A cart's front axle rocks on a pin held by two upright aluminium plates. I need the piece that ties those plates together above the axle. Take the pin's axis as datum.

The plates are 8 thick, with 68 between their inner faces. They are 100 wide from 29 to 61 above the axis. Beneath, the axle beam rocks 5 degrees each way, and its top rises to 24 above the axis within the plates' width. A sheet floor lies 70 above the axis.

When one wheel hits a kerb, the pin pushes the plates sideways in opposite directions with 12.7 kN each, at the height of its axis. The piece must keep them from leaning apart. Rain and road spray reach it. Quantity: 20 a year.

Two opposite pushes below the piece twist it, so it has to be a closed section; an open channel would give way. I saw 68 mm off an 80 x 30 x 4 tube of 6061-T6 and weld it all round between the plates.

Its centre lies 44 above the pin, so the twist is 12.7 kN x 44 mm = 560 N m. The walls enclose 76 x 26 mm, which gives 560,000 / (2 x 1,976 x 4) = 35 MPa in shear. If the side force itself also crosses the box, its top and bottom walls take up to 12,700 / (2 x 76 x 4) = 21 MPa more. That worst case of 56 is less than the 64 or so that welded 6061 bears. A 3 mm wall would be 8 MPa too weak for it: 560,000 / (2 x 2,079 x 3) + 12,700 / (2 x 77 x 3) = 72 MPa. The joint still has to be proved by test.

The 80 mm width leaves 10 mm of plate on each side for the weld. The underside sits 29 above the axis, clear of the rocking beam. Welding shuts both ends, so a 4 mm hole through top and bottom lets the hot air out.

The part in build123d (millimetres):

```python
"""Pivot box. Drawn about its own centre, which lies 44 above the pin's axis; y runs along the pin, and z is up. It is welded all round between the two plates (the hangers), over the axle beam."""

from build123d import *

TUBE_WALL = 2
TUBE_R = 3
HANGER_GAP = 68
RAIL = 30
PIVOT_BOX_W = 80
PIVOT_BOX_WALL = 4  # 3 is too weak beside the welds
PIVOT_BOX_R = 5


def box_section(size, corner=TUBE_R, width=None, wall=TUBE_WALL):
    width = width or size
    with BuildSketch() as section:
        RectangleRounded(width, size, corner)
        RectangleRounded(width - 2 * wall, size - 2 * wall, corner - wall, mode=Mode.SUBTRACT)
    return section.face()


def box_tube(size, length, corner=TUBE_R, width=None, wall=TUBE_WALL):
    """Tube along y, about the origin; it is square unless its width is given."""
    with BuildPart() as tube:
        with BuildSketch(Plane.XZ):
            add(box_section(size, corner, width, wall))
        extrude(amount=length / 2, both=True)
    return tube.part


with BuildPart() as box:
    add(box_tube(RAIL, HANGER_GAP, PIVOT_BOX_R, PIVOT_BOX_W, PIVOT_BOX_WALL))
    Hole(2)  # vent

result = box.part
```
